- Job: fixed upper skin of a round floor-cleaning robot, visible; 50,000 a year.
- Datum: floor midway between the wheels; x forward, z up.
- Chassis: post seats at z 72, at (137, ±62), (9, ±158), (−60, ±135), (−108, ±110).
- Top panel: radius 156.5 on z 85; 6 mm bosses at radius 149, ±38°, ±71°, ±124°.
- 3 mm pins at z 84.5: handle x 51, y ±114, lifting 35 N; lid x −29.5, y ±137, its tails stopped by this skin at 95° open.
- Bumper, from x 0 forward: 6 mm bosses at radius 169, ±14° and ±76°, slide 4 and swing 0.7°; springs 6×20 at (129, ±80, 81.5); switches at radius 173, ±50°, z 76.
- Rear drawer: 252 wide at its rear wall, below z 83; ahead of x −132 only 205 wide, its top at z 70 beyond y ±90, with screw heads to z 72.4 at y ±99; its latch 61 wide above. Switch plate: 41 wide at −125.5°, to z 66.
- Button board: (4, ±33), z 74. Wall sensors: 28 wide, radius 164, ±37°, turned 20° outward. Magnets: 6×3 at (−60, 98), (97, 81).
- Through the deck: top panel's finger recess, 52×115 at x 104, and button guide, 24×56 at x 4; bumper's receiver, 19×37 at x 173; under the lid, a hand to the drawer's filter, 46×149 at x −67.

So many neighbours hang on this skin that one piece should hold them all in register. At 50,000 a year an ABS injection moulding, painted, repays a tool with slides. These form the drawer's and switch plate's notches and the two ends beside the bumper, whose edges stand upright.

The skirt is 2.8 mm thick and covers only the rear half, since the bumper covers the front. A 2 mm deck at z 83 to 85 carries the rest, with three cross ribs 4 mm deep. Eight 6 mm bosses reach down 11 mm to the chassis posts.

The bumper's front bosses run in slots with 0.2 mm at their outer flanks, so they guide it. The rear ones have 2 mm to each side, which lets it swing. Handle and lid pins lie in troughs open at the top, which the panel closes. Springs, magnets and sensor boards get their own pockets and slots in the deck.

CAD program (build123d, mm):

```python
"""Shell."""

from math import cos, radians, sin, tan
from build123d import *

SKIN = 2.8
THIN = 2.0
RIB = 1.4
DRAFT = 0.6
LEAN = tan(radians(DRAFT))
RIB_BLEND = 0.6
BYPASS = 3.0
BOSS = 6.0
PILOT = 2.3
SMALL_BOSS = 4.8
SMALL_PILOT = 1.7
BOARD = 1.6
SIDES = (1, -1)  # left, right
RADIUS, SKIRT_Z, RIM_Z, CREST_Z, RING_R = 185.0, 22.5, 87.0, 92.0, 159.0
DECK_Z, DECK_TOP, DECK_R, DECK_X = 83.0, 85.0, 176.0, 173.0
SHELL_END, END_SLANT = -6.5, 0.53
DRAWER_HALF = 126.0
DECK_RIBS = (-16.3, 24.7, 66.7)
PANEL_ANGLE = -125.5
PANEL_HALF = 20.7
PANEL_TOP = 66.4
DISH_R = 138.5
DISH_Z = 88.0
SCOOP_X = 104.0
LID_X = -26.0
HINGE_Z, HINGE_D, LID_HINGE_X, HANDLE_HINGE_X = 84.5, 3.0, -29.5, 51.0
TAIL_L = 10.7
TAIL_DEEP = 5.25
TAIL_Y = (125.5, 131.0)
HANDLE_R = 126.5
HANDLE_ARC = 64.5
MAGNET_D, MAGNET_H, LID_MAGNET, HANDLE_MAGNET = 6.0, 3.0, (-60.0, 98.0), (97.0, 81.0)  # they keep lid and handle shut
SCORE_W = 0.8
SCORE_DEEP = 0.25
HANDLE_Y = round(HANDLE_R * sin(radians(HANDLE_ARC)), 1)
BUTTON_X = 4.0
BUTTON_BOARD_Z = 74.0
BUMPER_TRAVEL = 4.0
BUMPER_FLOAT = 2.0
RETURN_X, RETURN_Y, RETURN_Z, RETURN_L = 129.0, 80.0, 81.5, 20.0  # springs
SWITCH_ANGLE, SWITCH_R, SWITCH_Z = 50.0, 173.1, 76.0
WALL_SENSOR_ANGLE, WALL_SENSOR_R, WALL_SENSOR_TURN = 37.0, 164.0, 20.0  # turned toward the flank, so that they see a wall alongside and the bumper's infrared window throws their glare aside
TOWER_Z = 72.0
SENSOR_SIZE = (28.0, 11.0)
SCREENS = (-7.55, 0.15, 6.55)
BIN_TOP = 68.0
TAB_IN = 161.4
TAB_HALF = 27.5
TAB_SPLAY = 0.12


def polar(r, angle, about=(0, 0)):
    return about[0] + r * cos(radians(angle)), about[1] + r * sin(radians(angle))


def both(*spots):
    """Each spot on the left and on the right."""
    return [(x, side * y) for x, y in spots for side in SIDES]


def wall_r(z):
    return RADIUS - (z - SKIRT_Z) * LEAN


TOWERS = both((137, 62), (9, 158), (-60, 135), (-108, 110))
TOP_SCREWS = both(*[polar(149, a) for a in (38, 71, 124)])
GUIDES = both(*[polar(169, a) for a in (14, 76)])
BUTTON_SCREWS = both((BUTTON_X, 33))
WALL_SENSORS = [Rot(0, 0, side * WALL_SENSOR_ANGLE) * Pos(WALL_SENSOR_R, 0) * Rot(0, 0, side * WALL_SENSOR_TURN) for side in SIDES]
BUMPER_SWITCHES = [Rot(0, 0, side * SWITCH_ANGLE) * Pos(SWITCH_R, 0, SWITCH_Z - 3.2) * Rot(0, 0, -side * 90) * Rot(90 - side * 90, 0, 0) for side in SIDES]
SWITCH_HOLES = [(-4.75, -2.5), (4.75, -2.5)]  # KW12 lever switch


def discs(d, *spots):
    with BuildSketch() as sketch:
        with Locations(*(spots or [(0, 0)])):
            Circle(d / 2)
    return sketch.sketch


def poly(points, r=0):
    with BuildSketch() as sketch:
        with BuildLine():
            Polyline(*points, close=True)
        make_face()
        if r:
            fillet(sketch.vertices(), r)
    return sketch.sketch


def rect(x0, x1, y0, y1, r=0):
    return poly([(x0, y0), (x1, y0), (x1, y1), (x0, y1)], r)


def rects(length, width, *spots):
    with BuildSketch() as sketch:
        with Locations(*(spots or [(0, 0)])):
            Rectangle(length, width)
    return sketch.sketch


def oval(length, width, at=(0, 0), angle=0):
    with BuildSketch() as sketch:
        with Locations(at):
            SlotOverall(length, width, rotation=angle)
    return sketch.sketch


def mirrored(sketch):
    """A sketch on the left, with its mirror image on the right."""
    return sketch + sketch.mirror(Plane.XZ)


def prisms(sketch, z0, z1, draft=DRAFT, on=Plane.XY):
    """The sketch at z0, pushed to z1 and narrowing by the draft; a negative draft widens."""
    way, solids = on.z_dir * (1 if z1 > z0 else -1), []
    for face in sketch.faces():
        solid = Solid.extrude(on.offset(z0).location * face, way * abs(z1 - z0))
        if draft:
            sides = [f for f in solid.faces() if abs(f.normal_at().dot(way)) < 0.5]
            solid = solid.draft(sides, Plane(on.offset(z0).origin, z_dir=way), draft)
        solids.append(solid)
    return solids


def prism(*args, **words):
    return prisms(*args, **words)[0]


def spun(points, arc=360):
    """A profile of (r, z) turned about z, evenly to both sides of +x."""
    face = Face(Wire.make_polygon([(r, 0, z) for r, z in points]))
    return Solid.revolve(face, arc, Axis.Z).rotate(Axis.Z, -arc / 2 if arc < 360 else 0)


def pad(sketch, z0, z1, draft=DRAFT, on=Plane.XY, within=None):
    solids = prisms(sketch, z0, z1, draft, on)
    add([kept for s in solids for kept in (s & within).solids()] if within else solids)


def pocket(sketch, z0, z1, draft=DRAFT, on=Plane.XY):
    add(prisms(sketch, z0, z1, draft, on), mode=Mode.SUBTRACT)


def holes(d, spots, z0, z1, on=Plane.XY):
    pocket(discs(d, *spots), z0, z1, 0, on)


def cut(*solids):
    add(list(solids), mode=Mode.SUBTRACT)


def inside_corners(part):
    """The edges along which two faces meet in a sharp inside corner."""
    met, corners = {}, []
    for face in part.faces():
        for edge in face.edges():
            normal, other = face.normal_at(edge @ 0.5), met.get(edge)
            if other is not None and normal.cross(other).dot(edge % 0.5) < -0.7:
                corners.append(edge)
            met[edge] = normal
    return corners


def blend(piece, radius, where=lambda p: True, longer=0):
    """Rounds those inside corners of the piece whose middles lie where asked."""
    fillet([edge for edge in inside_corners(piece.part) if where(edge @ 0.5) and edge.length > longer], radius)


def at_level(*levels):
    return lambda p: any(abs(p.Z - z) < 0.01 for z in levels)


def pilot_hole(d, mouth, floor):
    """A cored hole with a lead-in, d across where the screw grips."""
    r, way = d / 2 + 4 * LEAN, 1 if floor > mouth else -1
    return spun([(0, mouth), (r + 0.3, mouth), (r, mouth + 0.3 * way), (r - abs(floor - mouth) * LEAN, floor), (0, floor)])


def bosses(spots, z0, z1, floor, d=BOSS, pilot=PILOT, on=Plane.XY, within=None):
    """Screw bosses from z0 to their face at z1, cored back to floor."""
    pad(discs(d, *spots), z1, z0, -DRAFT, on, within)
    cut(*[on.location * Pos(*spot) * pilot_hole(pilot, z1, floor) for spot in spots])


def spot_of(place, x=0, y=0):
    at = (place * Pos(x, y)).position
    return at.X, at.Y


def front_half(end):
    """All that lies ahead of the slanted joint between shell and bumper."""
    edge = [(end + (RADIUS - y) * END_SLANT, y) for y in (200, 152)]
    return poly([*edge, *[(x, -y) for x, y in edge[::-1]], (210, -200), (210, 200)])


def tab_outline(gap=0.0):
    return poly([(-r, side * (TAB_HALF + gap + (r - TAB_IN) * TAB_SPLAY)) for r, side in ((150, 1), (200, 1), (200, -1), (150, -1))])


def shell_notches():
    """The openings in the skirt for the drawer and the switch plate."""
    plate = Rot(0, 0, PANEL_ANGLE) * rect(178, 260, -PANEL_HALF - 0.5, PANEL_HALF + 0.5)
    return [prism(rect(-260, -120, -DRAWER_HALF - 0.6, DRAWER_HALF + 0.6), SKIRT_Z, DECK_Z), prism(plate, SKIRT_Z, PANEL_TOP)]


def under_ring():
    return spun([(RING_R + 1.9, DECK_Z - 1), (RING_R + 2.03, CREST_Z + 2), (200, CREST_Z + 2), (200, DECK_Z - 1)])


def lid_arm_plan(more=0.0):
    """The lid's two arms: a tail ahead of the hinge, and a gusset along the rim behind it."""
    (inner, outer), tip = TAIL_Y, LID_HINGE_X + TAIL_L
    with BuildSketch() as sketch:
        add(poly([(tip, inner), (tip, outer), (-31, outer), (-35, 129.7), (-80, 104.5), (-80, 102.3), (-36, inner)]))
        if more:
            offset(amount=more, kind=Kind.INTERSECTION)
    return mirrored(sketch.sketch)


PANEL_MAGNET_Z = DISH_Z - THIN - MAGNET_H - 0.1
LID_MAGNET_Z = DISH_Z - THIN - 2 * MAGNET_H - 0.3
LID_STOP_X, LID_CUP_Z = LID_HINGE_X - TAIL_DEEP + 0.05, HINGE_Z - TAIL_DEEP - 0.6


def lid_cups():
    """The rooms of the gussets, open at the front."""
    front = prism(rect(-200, LID_STOP_X + 0.1, -200, 200), LID_CUP_Z, DECK_TOP, -BYPASS)
    return [cup & front for cup in prisms(lid_arm_plan(1.6), DECK_TOP, LID_CUP_Z)]


inner = wall_r(DECK_Z) - SKIN
with BuildPart() as shell:
    add(spun([(RING_R - 0.1, DECK_Z), (RING_R, CREST_Z), (RING_R + 2, CREST_Z), (wall_r(RIM_Z), RIM_Z), (RADIUS, SKIRT_Z), (RADIUS - SKIN, SKIRT_Z), (inner, DECK_Z)]))
    groove = spun([(RING_R, DECK_Z), (RING_R, CREST_Z - 1.8), (inner - 0.03, RIM_Z - 1.7), (inner, DECK_Z)]) & under_ring()
    cut(groove - prism(front_half(SHELL_END - 2.6), DECK_Z - 1, CREST_Z + 1))
    pocket(front_half(SHELL_END), CREST_Z + 1, SKIRT_Z - 1)
    cut(prism(tab_outline(0.4), DECK_Z - 1, CREST_Z + 1) & under_ring())
    opening, plate = shell_notches()
    cut(opening, plate)
    add(Rot(0, 0, PANEL_ANGLE) * prism(rects(2, SCORE_W, (wall_r(PANEL_TOP) + 1 - SCORE_DEEP / 2, 0)), PANEL_TOP - 1, CREST_Z, -DRAFT), mode=Mode.SUBTRACT)
    # deck under the top panel and the bumper
    pad(discs(2 * RING_R + 2) + (discs(2 * DECK_R) & front_half(SHELL_END - 1) & rects(2 * DECK_X, 400)), DECK_Z, DECK_TOP, 0)
    blend(shell, 1.0, lambda p: p.Z > DECK_Z + 1, longer=100)
    hatch = (rect(-150, LID_X, -88, 88) & discs(2 * DISH_R)) + rect(LID_X - 9, LID_X + 2, -133.5, 133.5)
    pocket(hatch + rect(SCOOP_X - 27, SCOOP_X + 27, -60, 60, 22) + oval(58, 26, (BUTTON_X, 0), 90) + rect(158.5, 180, -21, 21), DECK_Z, DECK_TOP, 0)
    holes(BOSS + 0.4, TOP_SCREWS, DECK_Z, DECK_TOP)
    # the bumper's front guides bear on the outer flanks of their slots; the rear ones float in windows
    for (x, y), inward, outward in ((GUIDES[0], 1.2, 0.2), (GUIDES[2], BUMPER_FLOAT, BUMPER_FLOAT)):
        r = BOSS / 2
        pocket(mirrored(rect(x - r - BUMPER_TRAVEL - 0.05, x + r + 0.05, y - r - inward, y + r + outward, r)), DECK_Z, DECK_TOP, 0)
    # cups of the magnets
    pad(discs(MAGNET_D + 8.6, LID_MAGNET), DECK_Z, LID_MAGNET_Z + 1)
    for spot, z in ((LID_MAGNET, LID_MAGNET_Z), (HANDLE_MAGNET, PANEL_MAGNET_Z)):
        pad(discs(MAGNET_D + 3.6, spot), DECK_Z, z - 1.8)
        holes(MAGNET_D + 0.1, [spot], DECK_TOP, z)
    holes(MAGNET_D + 5, [LID_MAGNET], DECK_TOP, LID_MAGNET_Z + MAGNET_H - 0.1)
    # hinge troughs and the cups under the handle's ends
    floor = HINGE_Z - 6.05
    pad(mirrored(rect(LID_HINGE_X - 3.6, LID_HINGE_X + 3.6, 133.5, 142)), DECK_Z, DECK_Z - THIN, 0)
    pad(mirrored(rect(38, 60, HANDLE_Y - 13, HANDLE_Y + 13, 3)), DECK_Z, floor - THIN)
    pad(mirrored(rect(HANDLE_HINGE_X - 3.6, HANDLE_HINGE_X + 3.6, HANDLE_Y - 17.2, HANDLE_Y + 17.2)), DECK_Z, DECK_Z - THIN, 0)
    pocket(mirrored(rect(40, 58, HANDLE_Y - 11, HANDLE_Y + 11, 1)), DECK_TOP, floor)
    pad(rects(11, RIB, *both((53.5, HANDLE_Y - 3.4), (53.5, HANDLE_Y + 3.4))), floor - 1, DECK_TOP)  # cheeks beside the knuckles
    # cups under the lid's gussets, whose front faces stop its tails
    pad(lid_arm_plan(3.6) & rect(-200, LID_STOP_X - 0.5, -200, 200), DECK_Z, LID_CUP_Z - THIN)
    pad(mirrored(rect(LID_STOP_X - 2.8, LID_STOP_X, 122, 135)), DECK_Z, HINGE_Z - TAIL_L)
    pad(mirrored(rect(LID_STOP_X - 1, -16, 133.6, 135.6)), DECK_Z, LID_CUP_Z - 2.5)
    cut(*lid_cups())
    pocket(mirrored(rect(LID_X, LID_HINGE_X + TAIL_L + 0.6, TAIL_Y[0] - 0.6, TAIL_Y[1] + 0.6)), DECK_Z, DECK_TOP, 0)
    rim = DISH_Z - THIN - 0.1  # the troughs' walls reach up to the top panel
    pad(rects(7.2, 8.5, *both((LID_HINGE_X, 137.75))) + rects(7.2, 6, *both(*[(HANDLE_HINGE_X, HANDLE_Y + side * 14.2) for side in SIDES])), DECK_TOP, rim, 0)
    troughs = rects(HINGE_D + 0.2, 7, *both((LID_HINGE_X, 136.5))) + rects(HINGE_D + 0.15, 30.4, *both((HANDLE_HINGE_X, HANDLE_Y)))
    pocket(troughs, rim, HINGE_Z - HINGE_D / 2, 0)
    # pockets of the bumper's springs
    pad(mirrored(rect(RETURN_X - 2, RETURN_X + RETURN_L + 4.5, RETURN_Y - 5.4, RETURN_Y + 5.4, 1.5)), DECK_Z, RETURN_Z - 5.1)
    pocket(mirrored(rect(RETURN_X - 0.04, RETURN_X + RETURN_L + 2.5, RETURN_Y - 3.4, RETURN_Y + 3.4)), DECK_TOP, RETURN_Z - 3.1)
    # guides over the drawer, and stiffeners
    pad(mirrored(rect(-125, -44, 90.2, 92)), DECK_Z, BIN_TOP + THIN + 0.3)
    rear, middle, front = DECK_RIBS
    pad(rects(RIB, 300, (rear, 0), (middle, 0)) + rects(RIB, 290, (front, 0)), DECK_Z, DECK_Z - 4)
    # slots and light screens for the wall sensors
    for place, side in zip(WALL_SENSORS, SIDES):
        pad(place * rects(10, 1.3, *[(BOARD + 5.2, side * u) for u in SCREENS]), DECK_Z, DECK_Z - SENSOR_SIZE[1])
        pad(place * rects(5.2, 3.4, *both((BOARD / 2, SENSOR_SIZE[0] / 2 + 0.5))), DECK_Z, DECK_Z - 9)
        pocket(place * rect(-0.03, BOARD + 0.03, -SENSOR_SIZE[0] / 2 - 0.05, SENSOR_SIZE[0] / 2 + 0.05), DECK_Z, DECK_Z - 10, -DRAFT)
    bosses(TOWERS, DECK_Z, TOWER_Z, DECK_Z)
    bosses(BUTTON_SCREWS, DECK_Z, BUTTON_BOARD_Z, DECK_Z + 0.5, SMALL_BOSS, SMALL_PILOT)
    bosses([spot_of(p, *h) for p in BUMPER_SWITCHES for h in SWITCH_HOLES], DECK_Z, SWITCH_Z, DECK_Z + 0.5, SMALL_BOSS, SMALL_PILOT)
    blend(shell, RIB_BLEND, at_level(DECK_Z, LID_CUP_Z, floor, RETURN_Z - 3.1), longer=15)
    pad(Sketch([rect(a, b, y - RIB / 2, y + RIB / 2) for x, y in BUTTON_SCREWS for a, b in ((rear, x - 1.8), (x + 1.8, middle))]), DECK_Z, DECK_Z - 3)  # ties of the button's bosses

result = shell.part
```
